A greased spur pair drives the forearm roll of a robot, and this case holds its motor and shuts the grease in. Datum: the roll axis and the rear face of a fixed ring, which has five M5 threads (50°, 110°, 180°, 250°, 310°) and two Ø6 pin holes (145°, 215°) on Ø106. The motor's axis is 38 mm off at 0°, and its face 21.5 mm behind the ring. It has a 60 mm square flange, a Ø50 pilot 3 long with an O-ring that needs 1.6 mm, and four M4 on Ø70. Its pinion is Ø27. The Ø53 gear starts 3.5 mm behind the ring; its Ø32 hub reaches 15 mm behind and runs in a 32 × 42 × 7 seal. Cables need a Ø22 way through the middle. The body must pass a Ø122 opening, which is widened for the motor. Teeth push with 110 N. Two M10 × 1 plugs; 400 a year.

Gear centres decide this part: the motor's pilot and both pin holes are cut in one set-up, which fixes the 38 mm. I mill it from 6061 plate, since the shape is a few flat-bottomed pockets.

The body is Ø119, to pass the opening, with a 13 mm floor and a 60 mm square ear for the motor. The M4 threads are blind, 9.2 deep, so no grease gets out along the screws. A Ø30 hole right through clears the pinion.

The floor is crowded. The pilot recess is 4.6 deep from one side and the seal's seat starts 6 mm up, so 1.4 mm remains where they overlap. The Ø22 cable way is shifted 3 mm away from the motor, which keeps 5 mm between it and the pilot recess, or 3.5 at their lead-ins. Both grease ports go through the floor, where they can be reached from behind.

CAD program (CadQuery, mm):

```python
"""Gear case. The roll axis is z: the motor's face lies on z = 0 and the ring's rear face on z = 21.5, with the motor's axis toward +x."""

import math
import cadquery as cq

UP = 1
DOWN = -1
LEAD = 0.5  # lead-in chamfer of seats and spigots

SMALL_FLANGE = 60
SMALL_CORNER = 8
SMALL_PCD = 70
SMALL_PILOT = 50
SMALL_PILOT_L = 3
RING_GAP = 1.6
GEAR_MODULE = 1
GEAR_TEETH = 51
PINION_TEETH = 25
GEAR_CENTRES = GEAR_MODULE * (GEAR_TEETH + PINION_TEETH) / 2
PINION_ROOM = 30
SEAL = (32, 42, 7)  # DIN 3760 A, between the gear's hub and the gear case
GEAR_CASE_D, GEAR_CASE_BORE, GEAR_CASE_L, GEAR_CASE_FLOOR, GEAR_CASE_PCD = 119, 92, 21.5, 13, 106
SLEEVE_BORE = 22
GEAR_CASE_BOLTS, GEAR_CASE_PINS = [50, 110, 180, 250, 310], [145, 215]


def polar(r, angle):
    return r * math.cos(math.radians(angle)), r * math.sin(math.radians(angle))


def circle_of(pcd, angles):
    return [polar(pcd / 2, a) for a in angles]


def bore(at, out, d, depth, lead=LEAD):
    """A machined bore with its lead-in: the middle of its mouth, the way it faces, and its sizes."""
    r = d / 2
    mouth = [(r, -lead), (r + lead, 0)] if lead else [(r, 0)]
    return (
        cq.Workplane(cq.Plane(origin=at, xDir=(1, 0, 0), normal=(0, -out, 0)))
        .polyline([(0, -depth), (r, -depth), *mouth, (0, 0)])
        .close()
        .revolve(360, (0, 0, 0), (0, 1, 0))
    )


def gear_case_floor():
    """With an ear for the motor."""
    ear = (
        cq.Workplane("XY", origin=(GEAR_CENTRES, 0, 0))
        .rect(SMALL_FLANGE, SMALL_FLANGE)
        .extrude(GEAR_CASE_FLOOR)
        .edges("|Z")
        .fillet(SMALL_CORNER)
    )
    # the corners where the ear's sides meet the round
    y = SMALL_FLANGE / 2
    x = math.sqrt((GEAR_CASE_D / 2) ** 2 - y**2)
    return (
        cq.Workplane("XY")
        .circle(GEAR_CASE_D / 2)
        .extrude(GEAR_CASE_FLOOR)
        .union(ear)
        .edges("|Z")
        .edges(cq.selectors.BoxSelector((x - 1, -y - 1, 0), (x + 1, y + 1, GEAR_CASE_FLOOR)))
        .fillet(9)
    )


case = gear_case_floor().union(cq.Workplane("XY").circle(GEAR_CASE_D / 2).extrude(GEAR_CASE_L))

case = (
    case.cut(bore((0, 0, GEAR_CASE_L), UP, GEAR_CASE_BORE, GEAR_CASE_L - GEAR_CASE_FLOOR))
    .cut(bore((GEAR_CENTRES, 0, GEAR_CASE_L), UP, PINION_ROOM, GEAR_CASE_L, lead=0))
    .cut(bore((0, 0, GEAR_CASE_FLOOR), UP, SEAL[1], SEAL[2]))
    .cut(bore((-3, 0, 0), DOWN, SLEEVE_BORE, GEAR_CASE_FLOOR - SEAL[2], lead=1))
    .cut(bore((GEAR_CENTRES, 0, 0), DOWN, SMALL_PILOT, SMALL_PILOT_L + RING_GAP))
)

# Threads are plain, at their major diameter.
bolts = cq.Workplane("XY").pushPoints(circle_of(GEAR_CASE_PCD, GEAR_CASE_BOLTS)).circle(5.5 / 2).extrude(GEAR_CASE_L)
dowels = cq.Workplane("XY").pushPoints(circle_of(GEAR_CASE_PCD, GEAR_CASE_PINS)).circle(6 / 2).extrude(GEAR_CASE_L)
ports = cq.Workplane("XY").pushPoints(circle_of(70, [140, 220])).circle(10 / 2).extrude(GEAR_CASE_FLOOR)

# M4, blind, to keep the grease in
motor_bolts = cq.Workplane("XY", origin=(GEAR_CENTRES, 0, 0)).polarArray(SMALL_PCD / 2, 45, 360, 4)
threads = motor_bolts.circle(4 / 2).extrude(9.2, combine=False)
cores = motor_bolts.circle(3.3 / 2).extrude(11.3, combine=False)

result = case.cut(bolts).cut(dowels).cut(threads).cut(cores).cut(ports)
```
